Each road roller of a tracked vehicle turns on two sealed 6201 bearings, 12 × 32 × 10 mm, whose outer faces are 88 mm apart. The axle stands still and measures 11.98 mm. Something must keep the two inner rings apart, so that a side push on the roller passes from one bearing to the other and doesn't load the balls against each other.

At their faces the inner rings are 18.4 mm across; beyond that come the seals, which must not be touched. The roller's bore, 25 mm, turns around the part. The side push is at most 260 N, when the vehicle turns on the spot. The place is greasy and mostly dry behind the bearing seals. 48 a year.

Two bearings of 10 mm inside 88 leave 68 mm, so this is a plain tube of that length. The length matters most: the end faces must be square, as they set the bearings' spacing.

I turn it from 15.875 mm 6061 bar. With a 0.3 mm chamfer the end face is 15.3 mm across, so it lies wholly on the inner ring and stays off the seal. The turning roller clears it by 4.5 mm all round. The bore is 12.2 mm, which slides over the axle without a fit to hold.

The wall is 1.8 mm thick. At the chamfered ends 66 mm² of it remain, so 260 N gives about 4 MPa. Steel would only add weight. Drilling, facing and chamfering are done in a collet, then the sleeve is anodised.

The model, in CadQuery:

```python
"""Bearing sleeve."""

import cadquery as cq

wheel_bearing = (12, 32, 10)  # 6201-2RS
bearing_span = 88  # over the two bearings of a roller
sleeve_d = 15.875
sleeve_bore = 12.2

length = bearing_span - 2 * wheel_bearing[2]
d = sleeve_d
bore = sleeve_bore

result = (
    cq.Workplane("XY")
    .circle(d / 2)
    .circle(bore / 2)
    .extrude(length)
    .faces("<Z or >Z")
    .edges(cq.selectors.RadiusNthSelector(-1))
    .chamfer(0.3)
)
```
